- Job: the running wheel of an idler that guides and tensions a rubber track.
- Hub: a tube 76 mm outside and 88 long. The wheel sits square on its middle.
- Track: its running face needs a radius of 146 mm. Two rows of guide horns, 28 mm high, leave a gap of 30 mm between them, and the wheel runs in that gap.
- Worst load: 18.7 kN radially from the track tension, and 3 kN sideways at the rim when the machine turns.
- Surroundings: mud, stones and water.
- Quantity: 160 a year.

A single plate between the horns does the job of a cast wheel and needs no pattern. I cut it by laser from 15 mm S355, which leaves 7.5 mm to the horns on each side, and weld it to the hub through a 76.4 mm hole.

Five windows take out about 2.3 of the blank's 7.3 kg. Their sides are drawn so that the spokes between them stay 46 mm wide from hub to rim, and about 25 mm of rim is left outside.

The side push decides the thickness. If one spoke takes all 3 kN, its root 84 mm inside the rim sees 252 N m on 46 × 15² / 6 = 1,725 mm³, or 146 MPa. The radial load is mild: 18,700 N on one spoke of 46 × 15 mm gives 27 MPa. The windows' corners are rounded at 8 and 10 mm to keep cracks from starting.

The model, in CadQuery:

```python
"""Idler disc."""

import math
import cadquery as cq

IDLER_R = 146
IDLER_T = 15
IDLER_HUB = (76, 88)


def polar(r, angle, about=(0, 0)):
    return about[0] + r * math.cos(math.radians(angle)), about[1] + r * math.sin(math.radians(angle))


disc = cq.Workplane("XY").circle(IDLER_R).circle((IDLER_HUB[0] + 0.4) / 2).extrude(IDLER_T)

window = (
    cq.Workplane("XY")
    .polyline([polar(64, -15), polar(120, -25), polar(128, 0), polar(120, 25), polar(64, 15)])
    .close()
    .extrude(IDLER_T)
)
window = window.edges("|Z").edges("<X").fillet(8)
window = window.edges("|Z").edges("<Y or >Y").fillet(10)
window = window.edges("|Z").edges(">X").fillet(100)

for a in range(0, 360, 72):
    disc = disc.cut(window.rotate((0, 0, 0), (0, 0, 1), a))

result = disc
```
